- Fixed outer body of a robot joint reducer; 5,000 a year.
- Heights run from the unit's motor-side plane.
- Forty loose steel pins, 6 × 23.9 mm, stand evenly on a 66 mm radius between heights 21 and 45. They react up to 2,058 N m and must stay within microns of their places.
- Two steel discs roll inside the pins, between the same heights, and their lobes sweep a circle of 131.0 mm diameter.
- Two bearing outer rings, 145 × 10 mm, are pressed in: backs at heights 45 and 20, the rear one on a 1 mm shim. They carry 5,194 N thrust and 1,666 N m tilting moment.
- A lip seal, 152 × 8 mm, stands at 58 to 66.
- The robot has 160 mm H7 bores on both sides, seats at height 25, and uses sixteen M8 bolts on a 175 mm circle. Two opposite 7 mm pilot holes lie midway between bolts.
- An AS568-258 O-ring seals the motor-side bore.
- Room: 210 mm diameter. Service: 0 to 40 °C, with steel gearing inside.

The pins must keep their circle as the unit warms, so the body is ductile iron, which expands much like the steel inside. It is sand cast and turned from both ends.

One broach cuts all forty 6.001 mm grooves through a band of 131.4 mm bore. The band's edge lies 0.3 mm inside the pin centres, so each groove wraps just over half a pin and holds it. The discs' lobes clear the band by 0.2 mm. The bearing seats are then ground from the grooves, which keeps both on one axis. They are 144.96 mm, a press fit, and leave a shoulder at least 3.1 mm wide outside the grooves.

The 190 mm flange leaves 3 mm outside the 9 mm bolt holes and is 20 mm thick. Both registers are 160 mm h7. The O-ring groove is 2.7 mm deep, and a 1 mm chamfer leads the ring's bore over the edge. The thinnest long wall, round the seal, is 4 mm.

CAD program (CadQuery, mm):

```python
"""Housing."""

import math
import cadquery as cq

MID = 33  # middle height of the pin band
LEAD = 0.5  # lead-in chamfer of seats and holes
EDGE = 0.3  # broken edge
PINS = 40
PIN_CIRCLE_R = 66
PIN_D = 6
PIN_GROOVE_D = PIN_D + 0.001
PIN_BAND_D, PIN_BAND_W = 131.4, 24
BAND_Z = (MID - PIN_BAND_W / 2, MID + PIN_BAND_W / 2)
MAIN_D = 145
SEAL_D = 152
SEAL_Z = 58
MAIN_SEAT_D = MAIN_D - 0.04
HOUSING_Z = (8, 67)
SPIGOT_D = 160  # h7 register of the 40E size, on both sides
FLANGE_D, FLANGE_Z = 190, (25, 45)
SPIGOT_FILLET = 1
REAR_CHAMFER = 1  # on flange and spigot, where the O-ring goes over it
BOLTS, BOLT_HOLE_D, BOLT_CIRCLE_R = 16, 9, 87.5  # for M8 on PCD 175
PILOT_D, PILOT_MOUTH = 7, 9  # for the robot's locating pins
O_RING_GROOVE_D, O_RING_GROOVE_W, O_RING_Z = 154.6, 4.8, 13  # for the installer's AS568-258 O-ring
SEAL_LEAD = 1.5  # length of the lead-in for the seal's case
HOUSING_TURN = -5.8
CRANK_TURN = -4


def polar(radius, degrees):
    return radius * math.cos(math.radians(degrees)), radius * math.sin(math.radians(degrees))


SIDES = (90, 270)  # the pilot holes lie half a bolt pitch short of these angles
BOLT_SPOTS = [polar(BOLT_CIRCLE_R, 360 / BOLTS * k) for k in range(BOLTS)]
PILOT_SPOTS = [polar(BOLT_CIRCLE_R, side - 180 / BOLTS) for side in SIDES]
PIN_SPOTS = [polar(PIN_CIRCLE_R, 360 / PINS * k + CRANK_TURN / PINS - HOUSING_TURN) for k in range(PINS)]


def from_above(body, spots, z):
    plane = cq.Plane((0, 0, z), (1, 0, 0), (0, 0, 1))
    return body.copyWorkplane(cq.Workplane(plane)).pushPoints(spots)


def from_below(body, spots, z):
    """The plane looks down, so its y axis runs along -Y."""
    plane = cq.Plane((0, 0, z), (1, 0, 0), (0, 0, -1))
    return body.copyWorkplane(cq.Workplane(plane)).pushPoints([(x, -y) for x, y in spots])


def chamfered_hole(places, d, depth, lead=LEAD):
    return places.cskHole(d, d + 2 * lead, 90, depth)


spigot_r, flange_r = SPIGOT_D / 2, FLANGE_D / 2
seat_r, seal_r, band_r = MAIN_SEAT_D / 2, SEAL_D / 2, PIN_BAND_D / 2
rear, front = HOUSING_Z
flange_rear, flange_front = FLANGE_Z

profile = [
    # rear spigot with the O-ring groove
    (seat_r + LEAD, rear),
    (spigot_r - REAR_CHAMFER, rear),
    (spigot_r, rear + REAR_CHAMFER),
    (spigot_r, O_RING_Z),
    (O_RING_GROOVE_D / 2, O_RING_Z),
    (O_RING_GROOVE_D / 2, O_RING_Z + O_RING_GROOVE_W),
    (spigot_r, O_RING_Z + O_RING_GROOVE_W),
    # flange
    (spigot_r, flange_rear),
    (flange_r - REAR_CHAMFER, flange_rear),
    (flange_r, flange_rear + REAR_CHAMFER),
    (flange_r, flange_front - LEAD),
    (flange_r - LEAD, flange_front),
    (spigot_r, flange_front),
    # front spigot
    (spigot_r, front - LEAD),
    (spigot_r - LEAD, front),
    # seal seat
    (seal_r + LEAD, front),
    (seal_r, front - SEAL_LEAD),
    (seal_r, SEAL_Z),
    # main seats and the pin band between them
    (seat_r + LEAD, SEAL_Z),
    (seat_r, SEAL_Z - LEAD),
    (seat_r, BAND_Z[1]),
    (band_r, BAND_Z[1]),
    (band_r, BAND_Z[0]),
    (seat_r, BAND_Z[0]),
    (seat_r, rear + LEAD),
]

housing = (
    cq.Workplane("XZ")
    .polyline(profile)
    .close()
    .revolve(360, (0, 0, 0), (0, 1, 0))
    .edges("%CIRCLE")
    .filter(lambda e: abs(e.radius() - spigot_r) < 1e-4 and min(abs(e.Center().z - z) for z in FLANGE_Z) < 1e-4)
    .fillet(SPIGOT_FILLET)
)

housing = chamfered_hole(from_below(housing, PIN_SPOTS, BAND_Z[0]), PIN_GROOVE_D, PIN_BAND_W, EDGE)
housing = chamfered_hole(from_above(housing, BOLT_SPOTS, flange_front), BOLT_HOLE_D, flange_front - flange_rear)
for side, face in ((from_above, flange_front), (from_below, flange_rear)):
    housing = chamfered_hole(
        side(housing, PILOT_SPOTS, face), PILOT_D, flange_front - flange_rear, (PILOT_MOUTH - PILOT_D) / 2
    )

result = housing
```
